Solar cells under a small rover's belly need protection from the ground without being shaded. Datum: centre of the solar board's outer face.

- The board is 111 x 134 mm with 2.5 mm corners. The guard lies on it and must not reach past its edge.
- Fourteen cells and, in the middle place, a sun detector stand in 5 columns and 3 rows, 21.8 x 44.9 mm apart. A cell with its tab is 20 x 40.7 mm and 0.65 mm high, with live tabs at one end.
- Flat ground must stay at least 2 mm from the cells.
- Screws enter threads behind the board at x = ±10.9 and ±32.7, y = ±22.45: M1.6 with pan heads 3.2 mm wide and 1.28 mm high. The heads must not touch the ground.
- Ribs behind the board follow the lines between the cells, and can take a 50 N knock.
- Two a year; mass counts.

Bars may run only between the cells, which leaves a grille of fifteen windows. Milling it from plate would waste nearly all the stock and leave thin bars that chatter. Printed in PA12 powder it needs no tool, weighs about 6 g, and can't short the cells' contacts.

Each window is 20.6 x 41.3 mm, 0.3 mm clear of a cell and its tab on every side. That leaves bars of 1.2 mm one way and 3.6 mm the other. They look thin, but they lie flat on the board with a rib behind each, so a knock squeezes them and hardly bends them.

The guard is 3 mm thick, which keeps flat ground 3 - 0.65 = 2.35 mm from the cells. That height costs light: the cells are wholly unshaded only while the sun is within 7 degrees of square to the board. At 45 degrees across the long bars, a shadow covers 2.35 - 0.3 = 2.05 mm of each cell, a tenth of its width. With the ground at the least distance allowed, 2 mm, it would still be 1.7 mm. So the guard misses the need for unshaded cells in slanting sun, and making it thinner doesn't cure that. To stay clear at 45 degrees, even with 2 mm, five columns would need 5 x (20 + 2 x 2) = 120 mm besides the bars, and the board has 111. The buyer must say how low a sun has to leave the cells clear, and the board must then be wider or carry fewer columns. As drawn, count on a tenth less current at 45 degrees. At the eight crossings, 2 mm holes go through the wider bars. A 4 mm square notch there leaves 1.4 mm under the screw head, whose top ends 0.3 mm below the bars.

CAD program (CadQuery, mm):

```python
"""Guard. A grille whose bars take the ground, and keep it 2.3 mm from the belly's cells; z = 0 bears on the belly."""

import cadquery as cq

BELLY_SIZE = (111, 134)
BELLY_R = 2.5
GUARD_T, GUARD_WINDOW, GUARD_SEAT, GUARD_HOLE, GUARD_NOTCH = 3, (20.6, 41.3), 1.4, 2, 4
BELLY_PITCH, BELLY_BAYS = (21.8, 44.9), (5, 3)
RIBS_X, RIBS_Y = ([(k - count / 2) * pitch for k in range(1, count)] for pitch, count in zip(BELLY_PITCH, BELLY_BAYS))
PILLARS = [(x, y) for x in RIBS_X for y in RIBS_Y]

guard = (
    cq.Workplane("XY")
    .box(*BELLY_SIZE, GUARD_T, centered=(True, True, False))
    .edges("|Z")
    .fillet(BELLY_R)
    .faces(">Z")
    .workplane(origin=(0, 0, GUARD_T))
    .rarray(*BELLY_PITCH, *BELLY_BAYS)
    .rect(*GUARD_WINDOW)
    .cutThruAll()
    .faces(">Z")
    .workplane(origin=(0, 0, GUARD_T))
    .pushPoints(PILLARS)
    .hole(GUARD_HOLE)
    .faces(">Z")
    .workplane(origin=(0, 0, GUARD_T))
    .pushPoints(PILLARS)
    .rect(GUARD_NOTCH, GUARD_NOTCH)
    .cutBlind(GUARD_SEAT - GUARD_T)
)

result = guard
```
